A stub antenna stands upright on the tip of a drone's arm and needs protection from rain and knocks.

From the top face of the mast that carries it:

- The antenna rises 104 mm. It is 14 mm across for its first 4 mm and 12 mm across at the top.
- The mast is 40 mm in diameter. A round spigot, 36 mm in diameter and 5 mm high, stands on it, concentric with the antenna.
- The cover must not touch the antenna or screen its 1.4 GHz signal.
- Air passes at up to 20 m/s.
- It stays on for good, but a broken one is replaced on its own.

Yearly need: 200.

The signal rules out metal and carbon-filled plastics. PA12 lets it through, and at 200 a year printing from powder avoids a mould for a deep, thin cap.

The cover is 112 mm high with a 1.2 mm wall, which leaves about 7 mm above the antenna. It widens from the mast's 40 mm to 42 mm, then tapers to 24 mm at the tip. About 5 mm stays free around the antenna's top, so a bent antenna or a knock does not bring them together at once.

Wind is a small load: 245 Pa on about 0.0038 m² gives roughly 1 N. The joint therefore needs only a socket, 36.3 mm in bore and 5.5 mm deep, bonded over the spigot. Above the spigot the bore widens, so nothing keeps the rim from seating on the mast. A 0.4 mm chamfer starts it on the spigot.

The model, in OpenSCAD:

```openscad
// Radio cover.

$fn = 96;
eps = 0.01;

mast_d = 40;
mast_spigot = [36, 5];         // diameter, height
radio_cover = [42, 24, 112];   // diameter, tip diameter, height
cover_t = 1.2;

d = radio_cover[0];
tip = radio_cover[1];
h = radio_cover[2];

shoulder = 14;   // where the taper starts
tip_r = 8;
arc_steps = 24;

// The tapered outside as (radius, z), drawn in by t.
function skin(t) =
    let (
        r = tip_r - t,
        top = h - t,
        lean = atan((d - tip) / 2 / (top - shoulder)),
        x = tip / 2 - t - r * (1 - sin(lean)) / cos(lean)
    )
    concat(
        [[d / 2 - t, shoulder]],
        [for (i = [0 : arc_steps])
            let (a = lean + (90 - lean) * i / arc_steps)
            [x + r * cos(a), top - r + r * sin(a)]],
        [[0, top]]
    );

// Revolves a half section (radius, z) about Z.
module spin(profile) {
    rotate_extrude() polygon(profile);
}

// A cap over the mast's spigot.
module antenna_cover() {
    bore = mast_spigot[0] / 2 + 0.15;
    deep = mast_spigot[1] + 0.5;

    difference() {
        spin(concat([[0, 0], [mast_d / 2, 0], [d / 2, 2]], skin(0)));
        spin(concat(
            [[0, -eps], [bore + 0.4, -eps], [bore + 0.4, 0], [bore, 0.4], [bore, deep]],
            skin(cover_t)
        ));
    }
}

antenna_cover();
```
